Between the card corner and the supply cage, this panel closes the back of a rack server and lets out about 14 l/s of air. Take x from the centreline, positive toward the supplies, and z from the floor's underside. The 1 mm floor has rivet holes at x = -65, -20, 30 and 80, and the cage's wall, at x = 103.3, has one at z = 30, all 7 mm ahead of the rear face. The floor is cut away from x = -209 to -77; the lid's underside is at 42.5. Ports at z = 7.6: RJ45 at x = -12 and 7, double USB at 26 and 44.5, D-sub at -39 and 70. A third RJ45 stands at x = 44.5, z = 23.1. PCIe brackets lie flat: two full-height from x = -200 inward at z = 9.6 and 29.92, one low-profile from x = 3 toward the left at 29.92. The low-profile bracket's screw also holds a sheet clamp, which fills the opening beside its seat out to x = 14.2, from z = 22.25 to 42.3. A riser bracket's M3 screw sits at x = -71, z = 14. Yearly need: 20,000.

Ports and brackets fix most of the outline, so my choices are the folds, the way brackets are held, and the vents.

A progressive die makes the panel from 1 mm galvanised steel. One flange, 164 mm wide, turns forward onto the floor, and another turns forward along the cage's wall; both are riveted. Two more turn rearward as seats for the brackets' screw tabs. Their M3 holes are drawn into collars, which give 2.1 mm of thread where plain sheet would give 1.

At each bracket's far end a strip is slit and pushed forward to form a bridge. It leaves 0.9 mm for the 0.8 mm tongue, so one screw is enough per card.

Where the floor is cut away, the panel reaches down to its underside. The sheet left between ports is filled with 4.4 mm square vents and two rows of 4.4 x 1.6 mm slots, together about 870 mm². The card openings add more when vented blanks fill them.

The model, in CadQuery:

```python
"""Rear panel."""

import math

import cadquery as cq

T = 1  # body sheet, and its inside bend radius
WIDTH, DEPTH, HEIGHT = 437, 650, 43.5
OUTER = WIDTH / 2 - T
INNER = OUTER - T
MID, UNDER, WALL_H = HEIGHT / 2, HEIGHT - T, HEIGHT - 2 * T
RIVET_D = 3.1
COLLAR_H = 1.1
CLEAR_M3 = 3.4
STANDOFF_H = 6
BOARD_T = 1.6
SUPPLY_W = 54.5
SUPPLY_PLAY = 0.3
SUPPLY_PITCH = SUPPLY_W + 2 * SUPPLY_PLAY + T
CAGE_X = INNER - T - 2 * SUPPLY_PITCH
BOARD_Z = STANDOFF_H + BOARD_T
RISER_SCREW = (-71, 14)
REAR_Y = DEPTH - T
BRACKET_T = 0.8
BRACKET_SCREW = (5.08, 9.2)
SLOT_PITCH = 20.32
LONG_BRACKET, SHORT_BRACKET, SLOT_Z, TAB_Z, TAB_L = 120, 79.2, 9.6, (-6.67, 12.38), 11.4
SLOTS = [(-200, SLOT_Z, 1, LONG_BRACKET), (-200, SLOT_Z + SLOT_PITCH, 1, LONG_BRACKET), (3, SLOT_Z + SLOT_PITCH, -1, SHORT_BRACKET)]
SLOT_SCREW_Y, SEAT_TOP, SLOT_NOTCH_X = REAR_Y + BRACKET_SCREW[0], SLOT_Z + SLOT_PITCH + TAB_Z[1], (-209, -77)
KEEPER = (15.6, 3, BRACKET_T + T + 0.1)
JACK, USB, DSUB = (16, 13), (14.5, 15.5), (31, 12.5)
USB_X, SERIAL_X, VIDEO_X = (44.5, 26), 70, -39
JACKS = [(7, BOARD_Z), (-12, BOARD_Z), (USB_X[0], BOARD_Z + USB[1])]
REAR_VENTS = [(75, 31, 6, 3), (93.5, 15.5, 2, 2), (20.5, 34.1, 1, 2), (44.5, 38.7, 3, 1), (-61, 15.2, 2, 2)]  # middle, columns, rows

DOWN, FRONT, BACK, RIGHT, LEFT = (0, 0, -1), (0, -1, 0), (0, 1, 0), (1, 0, 0), (-1, 0, 0)
FLOOR_RIVETS = [(x, DEPTH - 7) for x in (-65, -20, 30, 80)]


def block(x, y, z):
    size = (x[1] - x[0], y[1] - y[0], z[1] - z[0])
    return cq.Workplane(origin=(x[0], y[0], z[0])).box(*size, centered=False)


def windows(x, z, width, height, r, columns=1, rows=1, pitch=6.2):
    """Cutter for a grid of rounded openings in the panel, centred on x, z."""
    return (
        cq.Workplane("XZ", origin=(x, DEPTH, z))
        .rarray(pitch, pitch, columns, rows)
        .rect(width, height)
        .extrude(T)
        .edges("|Y")
        .fillet(r)
    )


def flange(body, corner, out, way, width, height, notch=0, t=T):
    """A flange whose outside corner is centred on corner, bent towards way; notch clears the sheet beyond it."""
    plane = cq.Plane(corner, out, cq.Vector(out).cross(cq.Vector(way)))
    if notch:
        body = body.cut(
            cq.Workplane(plane)
            .polyline([(-3 * t, 0), (notch, 0), (notch, t), (-3 * t, t)])
            .close()
            .extrude(width / 2 + 1.2 * t, both=True)
        )
    return body.union(
        cq.Workplane(plane)
        .moveTo(-3 * t, 0)
        .lineTo(-2 * t, 0)
        .tangentArcPoint((2 * t, 2 * t))
        .lineTo(0, height)
        .lineTo(-t, height)
        .lineTo(-t, 2 * t)
        .tangentArcPoint((-t, -t))
        .lineTo(-3 * t, t)
        .close()
        .extrude(width / 2, both=True)
    )


def bridge(length, width, h, r=0.1):
    """A strip along z, pushed up towards the front from a sheet whose front face is at y = 0."""
    a = length / 2
    k = T / 2 * math.tan(math.radians(22.5))  # mitre of the 45 degree bends
    half = [(0, a + 1), (0, a + k), (-h, a - h + k)]
    under = [(T - h, a - h - k), (T, a - k), (T, a + 1)]
    points = (
        half
        + [(y, -z) for y, z in reversed(half)]
        + [(y, -z) for y, z in reversed(under)]
        + under
    )
    return (
        cq.Workplane("YZ")
        .polyline(points)
        .close()
        .extrude(width / 2, both=True)
        .edges("|X and (not (<Z or >Z))")
        .filter(lambda e: 0.1 - h < e.Center().y < T - 0.1)
        .fillet(r)
        .edges("|X and (<Y or >Y) and (not (<Z or >Z))")
        .fillet(r + T)
    )


seat_x, short_x, short_z = SLOTS[0][0], *SLOTS[2][:2]
panel = block((seat_x + 2 * T, CAGE_X - 2 * T), (REAR_Y, DEPTH), (3 * T, UNDER))
panel = panel.union(block((seat_x + 2 * T, SLOT_NOTCH_X[1] - 0.2), (REAR_Y, DEPTH), (0, 3 * T)))

for x, z, columns, rows in REAR_VENTS:
    panel = panel.cut(windows(x, z, 4.4, 4.4, 0.5, columns, rows))
for (x, z), count in (((8, 5.8), 25), ((seat_x + LONG_BRACKET / 2 - 1, SLOT_Z + SLOT_PITCH / 2), 16)):
    panel = panel.cut(windows(x, z, 4.4, 1.6, 0.5, count))
for x, z, way, length in SLOTS:
    panel = panel.cut(windows(x + way * (length - 2) / 2, z, length - 20, 12, 1))
for x, z in JACKS:
    panel = panel.cut(windows(x, z + JACK[1] / 2, JACK[0] - 2, JACK[1] - 2, 0.5))
for x in USB_X:
    panel = panel.cut(windows(x, BOARD_Z + USB[1] / 2, 13.4, 6, 0.5, 1, 2, 8))
panel = panel.cut(
    cq.Workplane("XZ", origin=(0, DEPTH, 0))
    .pushPoints([(x, BOARD_Z + DSUB[1] / 2) for x in (SERIAL_X, VIDEO_X)])
    .slot2D(DSUB[0], 10.5)
    .extrude(T)
)
panel = panel.cut(
    cq.Workplane("XZ", origin=(0, DEPTH, 0))
    .pushPoints([RISER_SCREW, (USB_X[1] + 2, 31)])
    .circle(CLEAR_M3 / 2)
    .extrude(T)
)

panel = flange(panel, (8, DEPTH, T), DOWN, FRONT, 164, 13)
panel = flange(panel, (CAGE_X, DEPTH, MID + T), RIGHT, FRONT, WALL_H - 5, 13)
panel = flange(panel, (seat_x, REAR_Y, SEAT_TOP / 2), LEFT, BACK, SEAT_TOP, TAB_L)  # seats for the brackets' tabs
panel = flange(panel, (short_x, REAR_Y, short_z + sum(TAB_Z) / 2), RIGHT, BACK, TAB_Z[1] - TAB_Z[0], TAB_L, notch=TAB_L)

panel = panel.cut(
    cq.Workplane("XY").pushPoints(FLOOR_RIVETS).circle(RIVET_D / 2).extrude(2 * T, both=True)
)
panel = panel.cut(
    cq.Workplane("YZ", origin=(CAGE_X + T, DEPTH - 7, 30)).circle(RIVET_D / 2).extrude(2 * T, both=True)
)

# collars for the bracket screws
for x, z, way, _ in SLOTS:
    place = (x + way * T, SLOT_SCREW_Y, z + BRACKET_SCREW[1])
    panel = panel.union(cq.Workplane("YZ", origin=place).circle((3 + T) / 2).extrude(way * COLLAR_H))
    panel = panel.cut(cq.Workplane("YZ", origin=place).circle(3 / 2).extrude(COLLAR_H, both=True))

# keepers, slit from the sheet and pushed up
keeper = bridge(*KEEPER)
for x, z, way, length in SLOTS:
    place = (x + way * (length - 4), REAR_Y, z)
    slit = cq.Workplane(origin=place).box(KEEPER[1], T, KEEPER[0], centered=(True, False, True))
    panel = panel.cut(slit).union(keeper.translate(place))

result = panel
```
